Sponsors' stickers need a smooth surface on each side of a ride's backrest. Design the infill for the tube frame that stands there: 40 a year, left and right together.

In the frame's plane, x runs outward from the ride's middle and y up. The frame is 30 mm tube with its axis through (157, 468), (672, 402), (682, 250) and (299, 62), bent to R50 at the two outer corners. The inner side is closed by a 33.7 mm tube through the first and last points. Three tabs behind the plane have M5 threads at (243, 415), (635, 319) and (338, 128).

It only carries itself, shaken by the ride. Tents and vans swing the temperature by 30 K. Stickers get peeled off and replaced, and passers-by may brush the edges.

Flat black ABS sheet, 3 mm thick, takes stickers and lets them go again, and doesn't dent like thin metal. It is cut on a router, outline and holes in one clamping, and its edges are deburred for the hands that brush them. A laser would leave a melted bead there, and ABS gives off hydrogen cyanide when it burns. With nothing sided about it, one piece turned over serves the other wing.

The outline follows the frame, 1.5 mm inside the 30 mm tube and 3 mm off the inner one. The gap is there for heat: ABS grows about 1.1 mm over 450 mm and 30 K, and a tight panel would bow. For the same reason the M5 screws pass 6 mm holes; their 9.5 mm heads still cover them.

The two outer corners are rounded to 33.5 mm, which keeps the gap even round the R50 bends. The inner corners stay sharp, tucked against the tubes. Three screws well apart hold the sheet flat on its tabs.

The model, in CadQuery:

```python
"""Wing panel."""

import math
import cadquery as cq

TUBE_D = 33.7
PED_X = 250
CRADLE_TILT = 16
ARMREST_H = 256
BACK_H = 592
BACK_BEND = 160
WING_D = 30
WING_BEND = 50
WING_ROOT = (468, 62)
WING_TIP = [(672, 402), (682, 250)]
PANEL_T, PANEL_GAP = 3, 1.5
TAB_HOLE = 42
WING_TABS = (92, 80, 30)


def sin(degrees):
    return math.sin(math.radians(degrees))


def cos(degrees):
    return math.cos(math.radians(degrees))


def tan(degrees):
    return math.tan(math.radians(degrees))


ELBOW_X = PED_X + ARMREST_H * sin(CRADLE_TILT)
BACK_TAPER = math.degrees(math.atan2(ELBOW_X, BACK_H - BACK_BEND) - math.asin(BACK_BEND / math.hypot(ELBOW_X, BACK_H - BACK_BEND)))
BACK_WAY, BACK_OUT = cq.Vector(-sin(BACK_TAPER), cos(BACK_TAPER)), cq.Vector(cos(BACK_TAPER), sin(BACK_TAPER))


def hoop_at(h):
    return cq.Vector(ELBOW_X - h * tan(BACK_TAPER), h)


WING = [hoop_at(WING_ROOT[0]), cq.Vector(WING_TIP[0]), cq.Vector(WING_TIP[1]), hoop_at(WING_ROOT[1])]
WING_EDGES = [(b - a).normalized() for a, b in zip(WING, WING[1:])]
TAB_FEET = [(a + edge * far, cq.Vector(edge.y, -edge.x)) for a, edge, far in zip((WING[0], WING[1], WING[3]), WING_EDGES, (WING_TABS[0], WING_TABS[1], -WING_TABS[2] - TUBE_D))]


def meet(p, u, q, v):
    """Where two lines of one plane cross."""
    return p + u * ((q - p).cross(v).z / u.cross(v).z)


inset = WING_D / 2 + PANEL_GAP
lines = [(WING[3] + BACK_OUT * (TUBE_D / 2 + 2 * PANEL_GAP), BACK_WAY)] + [(p + cq.Vector(e.y, -e.x) * inset, e) for p, e in zip(WING, WING_EDGES)]
corners = [meet(*a, *b) for a, b in zip(lines, lines[1:] + lines[:1])]

panel = (
    cq.Workplane("XY", origin=(0, 0, -PANEL_T / 2))
    .polyline([(p.x, p.y) for p in corners[::-1]])
    .close()
    .extrude(PANEL_T)
)
panel = panel.edges("|Z").sort(lambda e: e.Center().x)[2:].fillet(WING_BEND - inset)

holes = [p + inward * TAB_HOLE for p, inward in TAB_FEET]
panel = (
    panel.faces(">Z")
    .workplane(origin=(0, 0, 0))
    .pushPoints([(p.x, p.y) for p in holes])
    .hole(6)
)

result = panel
```
